Background: a guide robot's scanner looks out through a slot round the front of its base. Something must close the slot behind and above the scanner, so that visitors see a dark recess and not the works.

Datum: robot axis and base plate top; front is -y.
- Plate: M4 threads at x ±60, y -96.
- Scanner: 76 mm round, axis at y -210, top at height 58; its cable leaves to the rear at height 23 and sinks to 17.
- Skirt: inside radius 273 at height 34, and 264 at height 60, where the slot ends.
- Bumper cover: its top web lies at height 32.6, outside radius 232 and everywhere ahead of y -116, but for a notch 88 mm wide round the scanner. It shifts 4.6 mm rearwards.
- Switch leads run forward at x ±102, height 12.
- M4 screws at (±54, -228) and (±109, -215) are driven from above.
- It carries only itself. 120 a year, indoors.

One bent sheet can be both back wall and ceiling. I use 2 mm 5052 aluminium, laser cut, bent twice and coated dark grey. It is light and stiff enough to hang forward from the wall.

A foot 160 mm wide takes the two M4 screws. The wall rises at y -110 and turns forward at height 60, 2 mm over the scanner. Ceiling and foot must be parallel within 0.5°, since 1° would take 2.4 mm at the scanner's front edge. The ceiling is trimmed to a radius of 262, rear corners included, which leaves the skirt just over 1 mm. Left square at (±234, -120), those corners would reach 263 and leave 0.3 mm at most.

Outboard of x ±80 the wall stops at height 33.6. That leaves 1 mm over the moving bumper web and lets the switch leads pass below. Small sloping ears carry the wall out to x ±247 at their foot, following the skirt, so the slot's ends are closed too.

A 14 mm hole takes the scanner's cable in a grommet. Four 9 mm holes in the ceiling let a driver reach the screws beneath.

CAD program (CadQuery, mm):

```python
"""Slot liner. z counts from the floor; the base plate's top lies at 84."""

import math
import cadquery as cq

COVER_UNDER = 114
COVER_WALL = 2.6
COVER_TOP = COVER_UNDER + COVER_WALL
SLOT_BACK = -110
SLOT_TOP = 144
PLATE_Z = 79
PLATE_T = 5
PLATE_TOP = PLATE_Z + PLATE_T
PILLAR_ANGLES, PILLAR_R = (-153, -112, -68, -27, 27, 68, 112, 153), 241
LIDAR_Z = 101
LIDAR_FEET = (54, -228)
LINER_T, LINER_SCREWS = 2, [(x, SLOT_BACK + 14) for x in (-60, 60)]
LINER_EAR = [(230, 140), (239, 140), (247, COVER_TOP + 1), (230, COVER_TOP + 1)]  # x, z: closes the slot in front of a wheel
LINER_HOLE = 14
ACCESS_HOLE = 9
CLEAR = {3: 3.4, 4: 4.5, 5: 5.5, 6: 6.6, 8: 9}
BEND_R = LINER_T  # inside radius: in sheet it is one thickness
LINER_FOLD = [
    (SLOT_BACK + 22, PLATE_TOP),
    (SLOT_BACK, PLATE_TOP),
    (SLOT_BACK, SLOT_TOP),
    (-270, SLOT_TOP),
    (-270, SLOT_TOP + LINER_T),
    (SLOT_BACK + LINER_T, SLOT_TOP + LINER_T),
    (SLOT_BACK + LINER_T, PLATE_TOP + LINER_T),
    (SLOT_BACK + 22, PLATE_TOP + LINER_T),
]  # y, z


def from_front(radius, angle):
    """The point at that radius, so many degrees round from straight ahead."""
    return radius * math.sin(math.radians(angle)), -radius * math.cos(math.radians(angle))


def facing(side, angles):
    return [a for a in angles if (abs(a) > 90) == (side > 0)]


def pillars(side):
    return [from_front(PILLAR_R, a) for a in facing(side, PILLAR_ANGLES)]


def fold_edges(*corners):
    """Selects the long edges at these corners of the fold."""
    first, second = (cq.selectors.NearestToPointSelector((0, *LINER_FOLD[i])) for i in corners)
    return first + second


LIDAR_SCREWS = [(s * LIDAR_FEET[0], LIDAR_FEET[1]) for s in (-1, 1)]


def make_slot_liner():
    liner = (
        cq.Workplane("YZ", origin=(-234, 0, 0))
        .polyline(LINER_FOLD)
        .close()
        .extrude(2 * 234)
        .edges(fold_edges(2, 6))
        .fillet(BEND_R)
        .edges(fold_edges(1, 5))
        .fillet(BEND_R + LINER_T)
    )
    # just inside the skirt; it trims the ceiling's rear corners too
    liner = liner.intersect(cq.Workplane("XY").circle(262).extrude(200))

    wheels = (
        cq.Workplane("XY", origin=(0, 0, COVER_TOP + 1))
        .pushPoints([(-180, 0), (180, 0)])
        .rect(200, 300)
        .extrude(-50)
    )
    liner = liner.cut(wheels)

    ear = cq.Workplane("XZ", origin=(0, SLOT_BACK, 0)).polyline(LINER_EAR).close().extrude(-LINER_T)
    liner = liner.union(ear).union(ear.mirror("YZ"))

    screws = (
        cq.Workplane("XY", origin=(0, 0, PLATE_TOP + LINER_T))
        .pushPoints(LINER_SCREWS)
        .circle(CLEAR[4] / 2)
        .extrude(-LINER_T)
    )
    access = (
        cq.Workplane("XY", origin=(0, 0, SLOT_TOP + LINER_T))
        .pushPoints(LIDAR_SCREWS + pillars(-1)[1:3])
        .circle(ACCESS_HOLE / 2)
        .extrude(-LINER_T)
    )
    cable = cq.Workplane("XZ", origin=(0, SLOT_BACK, LIDAR_Z)).circle(LINER_HOLE / 2).extrude(5, both=True)
    return liner.cut(screws).cut(access).cut(cable)


result = make_slot_liner()
```
